- Shows a patrol robot's state as an even band of coloured light round its collar, seen from all sides.
- Datum: top face of the collar, z = 0, and the robot's axis.
- The ABS collar's top is flat out to radius 238.8, then rounds off.
- A cap of radius 243 lies above, its underside at z = 15. It stands on its own spacers, so the ring carries no load from it.
- Behind it: an LED strip with its face at radius 231.6, from z = 3 to 13, open over 10 degrees at the rear for its lead.
- Wiping, knocks from bags, spilled drinks from above.
- 120 a year.

Light must spread before it leaves, so the ring is opal acrylic and its inner face stands 5.4 mm off the LEDs. Its outer radius is 243 mm, flush with the cap.

At the rear the strip's ends stand 40 mm apart, far more than a 5.4 mm stand-off can blend, and that leaves a dark patch in the band. The strip's designer is therefore asked for 40 mm more, 1.44 m in all, so that its ends meet, and for a lead that leaves from its back, through the 40 mm gap in the carrier that it is stuck to. The ring suits the longer strip as it is, since its inner face keeps the same radius all round.

The thickness comes from the seat. At 6 mm the inner edge reaches radius 237 and finds 1.8 mm of flat collar to be bonded on. A 4 mm ring would end at 239 and stand wholly on the rounded edge.

The height is 14.9 mm, which with a 0.1 mm glue line fills the 15 mm gap, so the cap also traps it.

A turned or moulded ring of 486 mm diameter would waste material or need a tool. A straight strip is laser-cut, rolled hot over a drum and closed with one butt seam, which is turned to the robot's rear. Its ends stand 0.4 mm apart, too far for a solvent weld, so a gap-filling acrylic cement bonds them.

CAD program (OpenSCAD, mm):

```openscad
// Base light ring. z = 0 is its underside, a glue line above the collar's top; its seam lies on -x, which is turned to the robot's rear.

$fn = 360;

BOND = 0.1;  // glue line
RING_R = 243;
RING_T = 6;
RING_H = 15;
RING_HALF = 179.95;  // a rolled ring closes on a bonded butt seam
r0 = RING_R - RING_T;
r1 = RING_R;
half = RING_HALF;
z0 = 0;
z1 = RING_H - BOND;
middle = 0;

rotate([0, 0, middle - half])
    rotate_extrude(angle = 2 * half)
        translate([r0, z0])
            square([r1 - r0, z1 - z0]);
```
